The first and the last cell of a battery pack each pass 100 A to a cable that is bolted on, but their flat aluminium posts, 16 mm across in a collar of 22 mm at the plus and 21 mm at the minus, have no thread. Taking the post's top centre as datum, an M6 plate nut of 20 × 12 × 5 mm lies 25 mm ahead with its upper face 9 mm higher, in a plastic pocket whose wall comes back to 16.85 mm; the cable's ring lug and a 12 mm washer go on top, and plastic guards stand 17.4 mm to either side. A voltage lead's tab and an 8 × 3 mm temperature sensor also need flat metal 11 to 12 mm sideways from the post's centre, the sensor 9 mm behind it; the joint has to last ten years indoors, and 6,000 pieces a year are wanted.

This piece turns a weld post into a bolted terminal. It is a Z of 2 × 32 mm aluminium 1350: one pad is laser-welded to the post, a riser climbs, and an upper seat rests on the nut. The section carries 100 / 64 = 1.6 A/mm².

The riser stands 13 mm ahead of the post's centre. There its bend stays off the 16 mm weld face, and it clears the nut's pocket by nearly 3 mm. The upper seat is flat from 16 to 35 mm, so nut and washer lie fully on flat metal. Its 6.6 mm hole is 25 mm ahead. The lower pad runs 15 mm behind the post's centre, which gives the sensor its place.

Bare aluminium grows an oxide film under a lug, so the seat is nickel-plated. The weld pad is masked, to keep nickel out of the weld. A progressive die cuts and bends the tab, with a 4 mm pilot hole over the post.

The model, in build123d:

```python
"""End tab. From the post of the first or the last cell up onto the plate nut in its plastic pocket, where the cable is bolted."""

from build123d import *

SKIN = 1.2
CLEAR = {3: 3.4, 4: 4.5, 5: 5.5, 6: 6.6}
FILM = 0.5
CAN_H = 129.7
POST_H = 3
CELL_Z = SKIN + FILM
CAN_TOP = CELL_Z + CAN_H
POST_TOP = CAN_TOP + POST_H
CARRIER_WALL = 2
RIB_H = 5
DECK_Z = CAN_TOP + CARRIER_WALL
BUS_T = 2
BUS_W = 32
BUS_PAD = 15
BUS_R = 3
WELD_HOLE = 4
TAB_RISER = 13
TAB_BOLT = 25
TAB_NUT = (20, 12, 5)
TAB_Z = DECK_Z + RIB_H + TAB_NUT[2] + BUS_T


def section(plane, points, t, radius=None):
    """Sheet of thickness t along a centre line, bent at an inside radius of t unless one is given."""
    points, radius = [Vector(p) for p in points], radius or t
    across = [Vector(0, 0, 1).cross(b - a).normalized() for a, b in zip(points, points[1:])]
    mitres = [(a + b) * (t / 2 / (1 + a.dot(b))) for a, b in zip(across[:1] + across, across + across[-1:])]
    with BuildSketch(plane) as sketch:
        with BuildLine():
            Polyline([p + m for p, m in zip(points, mitres)] + [p - m for p, m in zip(points, mitres)][::-1], close=True)
        make_face()
        for p, m, a, b in zip(points[1:], mitres[1:], across, across[1:]):
            inward = m if a.cross(b).Z > 0 else -m
            fillet(sketch.vertices().sort_by_distance(p + inward)[0], radius)
            fillet(sketch.vertices().sort_by_distance(p - inward)[0], radius + t)
    return sketch.sketch


top = TAB_Z - POST_TOP
with BuildPart() as tab:
    extrude(section(Plane.YZ, [(BUS_PAD, BUS_T / 2), (-TAB_RISER, BUS_T / 2), (-TAB_RISER, top - BUS_T / 2), (-TAB_BOLT - 10, top - BUS_T / 2)], BUS_T), BUS_W / 2, both=True)
    ends = tab.edges().filter_by(Axis.Z).group_by(Axis.Y)
    fillet(ends[0] + ends[-1], BUS_R)
    with Locations((0, 0, BUS_T)):
        Hole(WELD_HOLE / 2, BUS_T)
    with Locations((0, -TAB_BOLT, top)):
        Hole(CLEAR[6] / 2, BUS_T)

result = tab.part
```
